We need the plate that closes the connector box behind a welding robot's base and carries everything that plugs in there. Measure from the middle of the box's width and from the base's underside.

The box face is 172 mm wide at the foot, 164 at the top and 194 high, with an opening 138 wide from 20 to 174 mm up. Six M5 threads stand at ±75.5 mm, at heights of 26, 102 and 178.

It carries two size 10B sockets: cut-out 66 × 34, four screws on 83 × 32, flange 93 long, locking levers 57 wide over all. A gas coupling with an M16×1.5 thread and 19 mm flats also goes in. Below them, centred at height 42, a battery cover of 138 × 60 is held by four M4 screws on 112 × 50; a 126 × 40 opening must stay free behind it.

Fitters pull the plugs by hand. Shop dust and splashes, IP54. 300 a year.

The plate must hold threads and take the tug of heavy plugs, so it is 5 mm S235, laser-cut and powder-coated. That gives M4 seven pitches and lets every screw go in from outside without nuts. The threads are drilled and tapped in a jig after cutting.

Lying end to end, two 93 mm socket flanges would need 186 mm, more than the box has. I stand them upright at ±41 mm, height 128. The 82 mm pitch leaves 82 - 57 = 25 mm between the levers, and the gas thread goes there, where no lever swings.

The outline is 166 × 180 mm, from 12 to 192 mm up. Below the battery opening a strip of 10 mm remains. Its two M4 threads sit in the middle, with 3 mm of steel on either side. That is the plate's thinnest place, but it only squeezes the cover's gasket.

The model, in build123d:

```python
"""Connector plate."""

from collections import namedtuple
from build123d import *

BOX_W = 164
BOX_TOP = 194
BOX_WALL = 13
SOCKET_PITCH, SOCKET_Z, SOCKET_CUT, SOCKET_HOLES = 82, 128, (66, 34), (83, 32)  # size 10B heavy connectors, upright, with the gas inlet between them
HATCH_Z = 42
HATCH = (126, 40)
HATCH_HOLES = (112, 50)
HATCH_CORNER = 3
GAS_INLET = (0, SOCKET_Z)
PLATE_5 = 5
PITCH = {3: 0.5, 4: 0.7, 5: 0.8, 6: 1, 8: 1.25, 10: 1.5, 12: 1.75, 16: 1.5, 20: 1.5, 32: 1.5, 40: 1.5}  # from 16: gland threads
CLEAR = {3: 3.4, 4: 4.5, 5: 5.5, 6: 6.6, 8: 9, 10: 11, 12: 13.5}


def at_z(z):
    return Plane.XY.offset(z)


def slab(plane, u, v, width, height, corner, turn=0):
    """A rectangle with round corners about u, v on a plane."""
    with BuildSketch(plane) as s:
        with Locations((u, v)):
            RectangleRounded(width, height, corner, rotation=turn)
    return s.sketch


def outline(plane, points, corner=0):
    with BuildSketch(plane) as s:
        with BuildLine():
            Polyline(*points, close=True)
        make_face()
        if corner:
            fillet(s.vertices(), corner)
    return s.sketch


def half_section(points):
    """Radius, height points, to revolve about z."""
    return outline(Plane.XZ, points)


UP = (0, 0, 1)
STANDING = (Align.CENTER, Align.CENTER, Align.MIN)
Holes = namedtuple("Holes", "way points d depth kind lead", defaults=("drill", 0))
Flat = namedtuple("Flat", "way point along length width above corner", defaults=(0,))
Slot = namedtuple("Slot", "way start end width depth")


def seat(point, way, along=None):
    """The frame at a point whose z is the given way."""
    return Location(Plane(origin=point, x_dir=along, z_dir=way))


def oblong(plane, u, v, length, width):
    with BuildSketch(plane) as s:
        with Locations((u, v)):
            SlotOverall(length, width)
    return s.sketch


def corners(u, v, width, height):
    return [(u + a * width / 2, v + b * height / 2) for a, b in ((-1, -1), (1, -1), (1, 1), (-1, 1))]


def cut(*features):
    """Takes machined features out of the part being built."""
    for f in features:
        if isinstance(f, Flat):
            with Locations(seat(f.point, f.way, f.along)):
                if not f.corner:
                    Box(f.length, f.width, f.above, align=STANDING, mode=Mode.SUBTRACT)
            if f.corner:
                extrude(slab(Plane(seat(f.point, f.way, f.along)), 0, 0, f.length, f.width, f.corner), f.above, dir=f.way, mode=Mode.SUBTRACT)
            continue
        if isinstance(f, Slot):
            run = Vector(f.end) - Vector(f.start)
            extrude(oblong(Plane(seat(f.start, f.way, run)), run.length / 2, 0, run.length + f.width, f.width), -f.depth, dir=f.way, mode=Mode.SUBTRACT)
            continue
        r = f.d / 2
        points = [(0, 0), (r + f.lead, 0), (r, -f.lead), (r, -f.depth)] if f.lead else [(0, 0), (r, 0), (r, -f.depth)]
        if f.kind == "tap":  # drilled three pitches past the thread
            core, floor = (f.d - PITCH[f.d]) / 2, -f.depth - 3 * PITCH[f.d]
            points += [(core, -f.depth), (core, floor), (0, floor - 0.36 * core)]
        elif f.kind == "ream blind":  # drilled 2 past the reamer
            points += [(r - 0.1, -f.depth), (r - 0.1, -f.depth - 2), (0, -f.depth - 2 - 0.36 * r)]
        else:
            points.append((0, -f.depth))
        tool = Solid.revolve(half_section(points).face(), 360, Axis.Z)
        add([tool.moved(seat(p, f.way)) for p in f.points], mode=Mode.SUBTRACT)


BOX_SCREWS = [(y, z) for y in (BOX_WALL / 2 - BOX_W / 2, BOX_W / 2 - BOX_WALL / 2) for z in (26, 102, 178)]


def tapped(spots, size, thickness):
    return Holes(UP, [(u, v, thickness) for u, v in spots], size, thickness, "tap through")


def pierce(spots, d, thickness):
    with Locations(*[(u, v, 0) for u, v in spots]):
        Cylinder(d / 2, thickness, align=STANDING, mode=Mode.SUBTRACT)


SOCKET_YS = (SOCKET_PITCH / 2, -SOCKET_PITCH / 2)
SOCKET_SCREWS = [spot for y in SOCKET_YS for spot in corners(y, SOCKET_Z, *SOCKET_HOLES[::-1])]
HATCH_SCREWS = corners(0, HATCH_Z, *HATCH_HOLES)
CONNECTOR_PLATE_CUTS = {"socket and cover screws": tapped(SOCKET_SCREWS + HATCH_SCREWS, 4, PLATE_5), "gas inlet": tapped([GAS_INLET], 16, PLATE_5)}


def hatch_outline(sizes):
    return slab(at_z(0), 0, HATCH_Z, *sizes, HATCH_CORNER)


with BuildPart() as plate:
    extrude(slab(at_z(0), 0, (BOX_TOP + 10) / 2, BOX_W + 2, BOX_TOP - 14, 5), PLATE_5)
    pierce(BOX_SCREWS, CLEAR[5], PLATE_5)
    for y in SOCKET_YS:
        extrude(slab(at_z(0), y, SOCKET_Z, *SOCKET_CUT[::-1], 2), PLATE_5, mode=Mode.SUBTRACT)
    extrude(hatch_outline(HATCH), PLATE_5, mode=Mode.SUBTRACT)
    cut(*CONNECTOR_PLATE_CUTS.values())

result = plate.part
```
